The hardest-worked small gear of a 1.47 N m servo drives the output wheel, which has 33 teeth (module 0.5, 25°, shift −0.25) and lies 10.75 mm away, at 3.3:1 and with 178 N at the teeth in a stall. From the pinion's upper end, z 0 and counting downward, a brass wheel 2.1 mm thick is fixed on it and brings 0.50 N m, the output wheel spans z 2.55 to 7.05, and a smaller pinion on the same pin supports it at z 7.1. It turns freely on a greased 2 mm h6 pin; the shop cannot grind bores under 3 mm, and 50,000 pieces are wanted each year.

The ratio and centre distance give ten teeth. At 20° a 10-tooth gear needs a shift of about 0.42 to avoid undercut. At the output wheel's 25° it needs only 0.11, so the shift of 0.25 keeps full roots.

Each tooth meets the output wheel 3.3 times as often as that wheel's own teeth do, so the pinion is stainless 420, hobbed and then hardened. The root circle is 4.0 mm, which leaves almost 1 mm of wall round the bore.

The length of 7.05 mm covers the brass wheel and the whole face of the output wheel, and gives a long bearing on the pin. The bore is reamed to 2.03 mm and left as hardened.

Over the first 2.1 mm the teeth are turned down to 5.4 mm and ground. They press into a toothed hole in the brass wheel, so 0.50 N m passes from tooth to tooth.

The part in build123d (millimetres):

```python
"""Third pinion."""

import math
from collections import namedtuple
from build123d import *

Gear = namedtuple("Gear", "module teeth angle shift backlash")
PINION_3 = Gear(0.5, 10, 25, 0.25, 0.02)
WHEEL_3_B = 2.1
PINION_3_L = 7.05
STUB_3_D = 5.4
EDGE = 0.1
GEAR_BORE, BORE_LEAD = 2.03, 0.15  # too small to grind, so reamed with room for what air-hardening moves it


def pitch_d(gear):
    return gear.module * gear.teeth


def base_d(gear):
    return pitch_d(gear) * math.cos(math.radians(gear.angle))


def tip_d(gear):
    return gear.module * (gear.teeth + 2 + 2 * gear.shift)


def root_d(gear):
    return gear.module * (gear.teeth - 2.5 + 2 * gear.shift)


def polar(radius, angle):
    return radius * math.cos(angle), radius * math.sin(angle)


def half_tooth(gear, radius):
    """Half the angle that an involute tooth spans at this radius."""
    involute = lambda a: math.tan(a) - a
    angle, base = math.radians(gear.angle), base_d(gear) / 2
    thickness = gear.module * (math.pi / 2 + 2 * gear.shift * math.tan(angle)) - gear.backlash
    return thickness / pitch_d(gear) + involute(angle) - involute(math.acos(min(base / radius, 1)))


def flank(gear, tip):
    """Root, foot, middle and tip of one flank, as (radius, angle from the tooth's middle); under the base circle it is radial."""
    root = root_d(gear) / 2
    foot = max(root, base_d(gear) / 2)
    return [(r, half_tooth(gear, r)) for r in sorted({root, foot, (foot + tip / 2) / 2, tip / 2})]


def teeth_face(gear):
    """A spur gear's section, with a tooth on +X."""
    side, step = flank(gear, tip_d(gear)), 2 * math.pi / gear.teeth
    (root, at_root), (top, at_top) = side[0], side[-1]
    with BuildLine() as tooth:
        for hand in (-1, 1):
            points = [polar(r, hand * half) for r, half in side]
            ThreePointArc(*points[-3:])
            if len(points) > 3:
                Line(*points[:2])
        ThreePointArc(polar(top, -at_top), polar(top, 0), polar(top, at_top))
        ThreePointArc(polar(root, at_root), polar(root, step / 2), polar(root, step - at_root))
    return Face(Wire([edge.rotate(Axis.Z, 360 * k / gear.teeth) for k in range(gear.teeth) for edge in tooth.edges()]))


def turned(profile, x=0.0, y=0.0, mode=Mode.ADD):
    """Revolves a profile of (diameter, z) about an upright axis."""
    with BuildSketch(Plane(origin=(x, y, 0), x_dir=(1, 0, 0), z_dir=(0, -1, 0))) as section:
        with BuildLine():
            Polyline([(d / 2, z) for d, z in profile], close=True)
        make_face()
    revolve(section.sketch, Axis((x, y, 0), (0, 0, 1)), mode=mode)


def bore(d, length):
    """A through bore with a lead-in at each end."""
    mouth = d + 2 * BORE_LEAD
    turned([(0, 0), (mouth, 0), (d, BORE_LEAD), (d, length - BORE_LEAD), (mouth, length), (0, length)], mode=Mode.SUBTRACT)


gear = PINION_3
length = PINION_3_L
stub_d = STUB_3_D
stub_l = WHEEL_3_B

outside = tip_d(gear) + 1
with BuildPart() as pinion:
    extrude(teeth_face(gear), length)
    turned([(stub_d - 2 * EDGE, 0), (outside, 0), (outside, stub_l), (stub_d, stub_l), (stub_d, EDGE)], mode=Mode.SUBTRACT)
    bore(GEAR_BORE, length)

result = pinion.part
```
